Design the wearing edge of a vacuum cup: it seals on wrinkled food bags at −60 kPa, holds 15 N of pull and 7.5 N sideways, and is changed by hand. It hangs on a springy foot. From the shoulder of that foot's heel, the heel is 17.5 mm across and ends flat 1.6 below; above it a groove with a 16.4 root is 2.8 high, under a skirt 19.8 inside whose edge is 1.0 up. The foot's outside grows from 21.0 at 1.0 to 21.4 at 3.0. A rigid disc, 20.0 across and 1.2 thick, is pushed in from below afterwards and snaps into the foot; its top ends 1.6 below the shoulder, and it should support this piece. The free edge may reach 9 mm below the shoulder, and cups stand at 40 mm centres. Film must not seal itself flat against the underside. Make 50,000 a year.

Food contact and a supple edge point to silicone, 50 Shore A, injection moulded as liquid. The mould parts above the rim, so no flash lies on the sealing edge.

The rim is 34 mm, which leaves 6 mm to the next cup. The skirt slopes at 32° outside and 17° inside, so it thins steadily to a 0.25 mm edge that follows wrinkles while the root stays firm. Seventeen radial cleats, 0.4 high at the root and 0.15 at the end, keep air moving under the film. They stop short of the rim and leave the seal whole.

On top, a bead of 15.8 mm snaps over the heel and seals on the 16.4 root with 4 % of stretch. A collar cups the foot, 0.2 per side under its size, so that it stays tight once the bead is stretched.

Soft silicone alone could peel off, so the shoulder below the bead rests on the disc. The disc clicks past a 19.7 throat into a 20.2 pocket.

The model, in CadQuery:

```python
"""Lip; z = 0 is the rim, and the shoulder of the foot's heel is at z = LIP_H."""

from math import radians, sin, tan
import cadquery as cq

LIP_H = 6.4  # rim to the shoulder that the lip's bead rests on
LEAD_IN, EDGE_R = 0.3, 0.2
SNAP_PLAY = 0.1  # lets a barb click in at the end of its tolerance
OPENING_D, BEAD_T, BEAD_H = 15.8, 1.3, 2.5  # the bead is tall, so that it widens over the heel and does not roll
BEAD_MOUTH_D, BEAD_ROUND = 16.8, 0.4
OVERTRAVEL = 0.3  # room above the bead, so that it clears the heel and springs in unsqueezed
HEEL_D, HEEL_LAND, PAD_D = 17.5, 0.2, 16.5  # the barb under the groove, and its flat end
RAMP_ANGLE = 20  # lead-in of heel and bead, from the axis
SHROUD_Z = 1.0
BEAD_OUTER_D = OPENING_D + 2 * BEAD_T
PAD_Z = -HEEL_LAND - (HEEL_D - PAD_D) / 2 / tan(radians(RAMP_ANGLE))
FOOT_D = 21.4
FOOT_TIP_D = 21.0  # leads the foot into the lip's collar
RIM_D, RIM_T = 34.0, 0.25
SKIRT_SLOPE, SKIRT_BLEND = 32, 2.0
COLLAR_D, COLLAR_TOP, COLLAR_RIM_H = 22.4, 9.2, 0.6
COLLAR_NECK_D, COLLAR_STEP = 22.0, 7.7
COLLAR_GRIP = 0.2  # keeps the collar on the foot when the bead is stretched
LIP_WALL_D, LIP_TAPER, LIP_SHOULDER_R = 23.1, 6, 0.5
MOUTH_D, UNDER_SLOPE = 32.4, 17
LIP_BORE_D = 17.7  # clears the heel
POCKET_D, THROAT_D, THROAT_R = 20.2, 19.7, 1.0  # the retainer's disc clicks in behind the throat
CLEAT_COUNT, CLEAT_W = 17, 1.2
CLEAT_ROOT_D, CLEAT_ROOT_H, CLEAT_END_D, CLEAT_END_H = 22.0, 0.5, 29.6, 0.15
DISC_T = 1.2
DISC_EDGE_R = 0.5  # the pocket starts to narrow this far above the disc's underside


def slope(degrees):
    return tan(radians(degrees))


def half_section(*corners):
    """A half section in the XZ plane through corners (r, z) or (r, z, radius of its rounding); the first is sharp."""
    points = [cq.Vector(*c[:2]) for c in corners]
    profile = cq.Workplane("XZ").moveTo(points[0].x, points[0].y)
    for i in range(1, len(corners)):
        corner = points[i]
        if len(corners[i]) == 2:
            profile = profile.lineTo(corner.x, corner.y)
            continue
        radius = corners[i][2]
        back = (points[i - 1] - corner).normalized()
        ahead = (points[(i + 1) % len(points)] - corner).normalized()
        half_angle = back.getAngle(ahead) / 2
        trim = radius / tan(half_angle)
        start, end = corner + back * trim, corner + ahead * trim
        middle = corner + (back + ahead).normalized() * (radius / sin(half_angle) - radius)
        profile = profile.lineTo(start.x, start.y).threePointArc((middle.x, middle.y), (end.x, end.y))
    return profile.close()


def bead_corners(z):
    """The coupling's bead on a shoulder at height z, from its outer top edge inward and down."""
    ramp = (BEAD_MOUTH_D - OPENING_D) / 2 / slope(RAMP_ANGLE)
    return [(BEAD_OUTER_D / 2, z + BEAD_H, BEAD_ROUND), (BEAD_MOUTH_D / 2, z + BEAD_H, EDGE_R), (OPENING_D / 2, z + BEAD_H - ramp), (OPENING_D / 2, z)]


def lip_underside(d):
    """Height of the lip's hollow cone at diameter d."""
    return (MOUTH_D - d) / 2 * slope(UNDER_SLOPE)


skirt, taper = slope(SKIRT_SLOPE), slope(LIP_TAPER)
root_z = (RIM_T + (RIM_D - LIP_WALL_D) / 2 * skirt - COLLAR_STEP * taper * skirt) / (1 - taper * skirt)
web, shoulder = LIP_H + SHROUD_Z - OVERTRAVEL, LIP_H + PAD_Z
throat_z = shoulder - DISC_T - SNAP_PLAY
entry = THROAT_D / 2 + (throat_z - lip_underside(THROAT_D)) * slope(RAMP_ANGLE)
lip = half_section(
    # Skirt, wall, and the collar with its rounded rim, which cups the bellows' foot
    (MOUTH_D / 2, 0), (RIM_D / 2, 0), (RIM_D / 2, RIM_T), (LIP_WALL_D / 2 + (COLLAR_STEP - root_z) * taper, root_z, SKIRT_BLEND),
    (LIP_WALL_D / 2, COLLAR_STEP, LIP_SHOULDER_R), (COLLAR_NECK_D / 2, COLLAR_STEP), (COLLAR_D / 2, COLLAR_TOP - COLLAR_RIM_H),
    (COLLAR_D / 2, COLLAR_TOP, LEAD_IN), (FOOT_D / 2 - COLLAR_GRIP, COLLAR_TOP), (FOOT_TIP_D / 2 - COLLAR_GRIP, web, EDGE_R),
    # Web and bead
    (BEAD_OUTER_D / 2, web, LEAD_IN), *bead_corners(LIP_H), (LIP_BORE_D / 2, LIP_H),
    # The shoulder that rests on the retainer, the pocket for its disc, and the throat with its lead-in
    (LIP_BORE_D / 2, shoulder), (POCKET_D / 2, shoulder), (POCKET_D / 2, shoulder - DISC_T + DISC_EDGE_R), (THROAT_D / 2, throat_z, LEAD_IN),
    (entry, lip_underside(2 * entry), THROAT_R),
).revolve(360, (0, 0), (0, 1))

# Cleats: they spread the flow under the film, and end short of the sealing rim
root, end = lip_underside(CLEAT_ROOT_D), lip_underside(CLEAT_END_D)
cleat = half_section(
    (CLEAT_ROOT_D / 2, root + LEAD_IN), (CLEAT_ROOT_D / 2 + LEAD_IN, root - CLEAT_ROOT_H, LEAD_IN),
    (CLEAT_END_D / 2, end - CLEAT_END_H, EDGE_R), (CLEAT_END_D / 2 + LEAD_IN, end + LEAD_IN),
).extrude(CLEAT_W / 2, both=True)
for i in range(CLEAT_COUNT):
    lip = lip.union(cleat.rotate((0, 0, 0), (0, 0, 1), i * 360 / CLEAT_COUNT))

result = lip
```
